Two hose ports on a heated bath carry liquid at -40 to +200 °C, and this part holds them on the bath's stainless head plate while hoses are screwed on and off. Both port axes lie 13.5 mm above the plate, 25.5 mm to either side of a 6.35 mm nitrogen tube that runs parallel to them at the same height; each port has a 13 mm spigot, 8 mm long, that points forward from a 17 mm hexagon, and the hexagons' seats share one upright plane. The part stands in an opening 82 mm wide, centred on the nitrogen tube, under a sheet edge 27.5 mm above the plate, and must touch neither, as they belong to the cooler electronics housing; liquid pressure pushes each port with up to 7 N, wrenches add torque, and 2,000 are needed a year.

Wrench torque has to go into the head plate, and heat must stay out of the housing. A plain angle welded to the plate does both. I laser-cut and bend it from 1.52 mm stainless 304, so that ports, tube and plate can all be welded to it.

The foot is 76 x 18 mm and lies flat on the plate. The upright is 24 mm high. In its opening that leaves 3 mm of air at each side and 3.5 mm above.

Two 13.3 mm holes, 51 mm apart, take the 13 mm spigots with 0.15 mm all round, and the hexagons seat on the outer face. A 6.45 mm hole midway holds the nitrogen tube, so one part sets all three positions.

The large holes begin 6.8 mm above the plate. The bend ends at 3 mm, so they stay round when the sheet is folded. Above them 3.9 mm of metal remains.

The part in CadQuery (millimetres):

```python
"""Port bracket. Carries the hot ports clear of the electronics housing.

Drawn in the bath's coordinates, with z up and y toward the rear: the head plate's top
is at z = 522.52, the hexagons' seats are at y = 432 and the nitrogen tube is at x = -12.
"""

import cadquery as cq

THICK = 1.52
DECK_Z = 520
STOP_T = 1
PLATE_Z = DECK_Z + STOP_T
PLINTH_REAR = 432
BRACKET_W, BRACKET_D, BRACKET_H = 76, 18, 24
LINE = 6.35
BRAZE_GAP = 0.1
SUPPLY_X = -37.5
RETURN_X = 13.5
PURGE_X = -12
PORT_Z = 536
PORT_SPIGOT = 13


def holes(xs, d, reach=5):
    return (
        cq.Workplane("XZ", origin=(0, PLINTH_REAR, PORT_Z))
        .pushPoints([(x, 0) for x in xs])
        .circle(d / 2)
        .extrude(reach, both=True)
    )


bracket = (
    cq.Workplane("YZ", origin=(PURGE_X, PLINTH_REAR, PLATE_Z + THICK))
    .moveTo(-BRACKET_D, 0)
    .lineTo(-2 * THICK, 0)
    .tangentArcPoint((0, 2 * THICK), relative=False)
    .lineTo(0, BRACKET_H)
    .lineTo(-THICK, BRACKET_H)
    .lineTo(-THICK, 2 * THICK)
    .tangentArcPoint((-2 * THICK, THICK), relative=False)
    .lineTo(-BRACKET_D, THICK)
    .close()
    .extrude(BRACKET_W / 2, both=True)
    .cut(holes([SUPPLY_X, RETURN_X], PORT_SPIGOT + 0.3))
    .cut(holes([PURGE_X], LINE + BRAZE_GAP))
)

result = bracket
```
